- M6 bolts pass crosswise through thin square tubes in a robot's frame. This piece must keep each bolt from squashing its tube.
- Tube: aluminium, 25.4 mm square outside, 1.6 mm walls.
- Datum: the outer face of the wall where the piece goes in. That wall may be opened to 10.2 mm; the far wall has a 6.6 mm hole.
- On the datum side a bolt head 10.5 mm across, or a nut 10 mm across flats, presses down.
- Clamping force: 5 kN.
- The tubes are already welded into the frame, so the piece can only enter through the wall.
- Twelve a year.

A sleeve that goes in through one wall can stand on the inside of the other. The clamping force then runs from the head or nut through the sleeve into the far wall, and the near wall carries hardly any of it.

That sets the length at 25.4 - 1.6 = 23.8 mm, flush with the outer face. The outside is 10 mm, which slips through the opened wall and lies under the head or nut. The bore is 6.2 mm, close enough to keep the sleeve centred on the bolt.

With 0.3 mm chamfers, the end on the far wall's 6.6 mm hole keeps 35 mm² of contact, so 5 kN gives 142 MPa. 6061-T6 yields at about 275 MPa. The sleeves are turned, drilled and parted off the bar in one chucking.

The model, in build123d:

```python
"""Crush sleeve."""

from collections import namedtuple
from build123d import *

TUBE = 25.4
WALL = 1.6
Sleeve = namedtuple("Sleeve", "bore steps chamfer", defaults=(0.3,))


def sleeve_outline(sleeve):
    """(radius, z) along the outside, from the bottom face to the top face, with both ends chamfered."""
    points, z, c = [], 0, sleeve.chamfer
    for d, length in sleeve.steps:
        points += [(d / 2, z), (d / 2, z + length)]
        z += length
    first, last = points[0][0], points[-1][0]
    return [(first - c, 0), (first, c), *points[1:-1], (last, z - c), (last - c, z)]


def revolved(*points):
    """A solid about z from its half section, as (radius, z)."""
    with BuildPart() as part:
        with BuildSketch(Plane.XZ):
            Polygon(*points, align=None)
        revolve(axis=Axis.Z)
    return part.part


CRUSH = Sleeve(6.2, ((10, TUBE - WALL),))  # keeps a bolt from squashing a thin tube
sleeve = CRUSH

outline = sleeve_outline(sleeve)

result = revolved((sleeve.bore / 2, 0), *outline, (sleeve.bore / 2, outline[-1][1]))
```
